One side of a 200 °C oven chamber needs insulation that can be lifted out for heater repairs while two gas pipes stay in place; 400 are made a year. It stands on the floor insulation and reaches the roof insulation 371 mm higher, in a space 40 mm wide between the chamber's ribs and the cabinet skin and 484 mm long from the front surround to the rear insulation; screws driven later reach up to 8 mm in from the skin. The pipes, 14 mm in diameter, cross that space 94 mm above the floor insulation, 198 and 306 mm behind the surround, and move about 1 mm aft when hot. Heater sheaths about 14 mm inside the ribs' outer faces can peak at 550 °C, and the panel should pass no more than 80 W with the chamber at 200 °C and the skin at 50 °C.

Holes would trap the pipes, so this slab has two slots, open at the bottom edge, and lifts straight up off them.

I saw it from 35 mm ceramic fibre board and cut the slots on a router. The board's dust may cause cancer when breathed in, so saw and router must have dust extraction, and whoever cuts the slab or lifts it out for a repair must wear a P3 mask. The model's notes carry this warning. The board stands the heaters' 550 °C and is stiff enough to stand on its edge. At 0.08 W/m·K it passes 0.371 x 0.481 x 0.08 x 150 / 0.035 = 61 W.

The slab is 371 mm high, to close against floor and roof insulation, and 481 mm long, which leaves 3 mm of play for dropping it in. Its thickness leaves 5 mm to the skin; where a screw driven later meets the soft board, it sinks in by up to 3 mm.

Each slot is 20 mm wide and 104 mm deep. That gives the 14 mm pipe 3 mm on either side and above, more than its 1 mm of hot movement.

The part in build123d (millimetres):

```python
"""Valve slab. Slotted from below, to lift off the pipes.

Drawn lying on its inner face: x points down, with the bottom edge at x = SIDE_SLAB_W / 2,
y runs aft from the surround, and z out toward the skin.

Ceramic fibre board: its dust may cause cancer when breathed in. Saw and rout it with dust extraction,
and wear a P3 mask to cut the slab or to lift it out for a repair."""

from build123d import *

PIPE_HOLE = 16
WIDTH, HEIGHT, FOOT = 450, 517, 15
DEPTH = 540
SKIN = 1
MID = FOOT + HEIGHT - WIDTH / 2  # height of the chamber's axis
RECESS_DEPTH = 18
SURROUND_T = 2
BREAK_L = 10
BREAK_SUNK = 2
SLAB_Y = RECESS_DEPTH + SURROUND_T
COLLAR_Y = SLAB_Y + BREAK_L - BREAK_SUNK
CHAMBER = 318
HALF = CHAMBER / 2
RIB_H, RIB_T, RIB_PITCH = 25, 8, 108
BAYS = [COLLAR_Y + RIB_T / 2 + (k + 0.5) * RIB_PITCH for k in range(4)]  # midway between the hoops
PORT_OFFSET, PORT_Z = 24, -93  # vacuum and vent in the right wall, from their bay's middle
PORTS = [(y + PORT_OFFSET, MID + PORT_Z) for y in BAYS[1:3]]
SLAB = 35
JACKET = HALF + RIB_H
SLAB_PLAY = 3
SLAB_L = DEPTH - SKIN - SLAB - SLAB_PLAY - SLAB_Y
SIDE_SLAB_W = 2 * JACKET + SLAB_PLAY
CUT = Mode.SUBTRACT


def slab(w, length, holes=()):
    with BuildPart() as p:
        Box(w, length, SLAB, align=(Align.CENTER, Align.MIN, Align.MIN))
        for place in holes:
            with Locations(place):
                Hole(PIPE_HOLE / 2)
    return p.part


PIPE_SLOTS, PIPE_SLOT = [(SIDE_SLAB_W / 2, y - SLAB_Y) for y, z in PORTS], (2 * (JACKET + SLAB_PLAY + PORT_Z + 10), 20, 9)


def make_side_slab():
    return slab(SIDE_SLAB_W, SLAB_L)


with BuildPart() as p:
    add(make_side_slab())
    with BuildSketch(), Locations(PIPE_SLOTS):
        RectangleRounded(*PIPE_SLOT)
    extrude(amount=SLAB, mode=CUT)

result = p.part
```
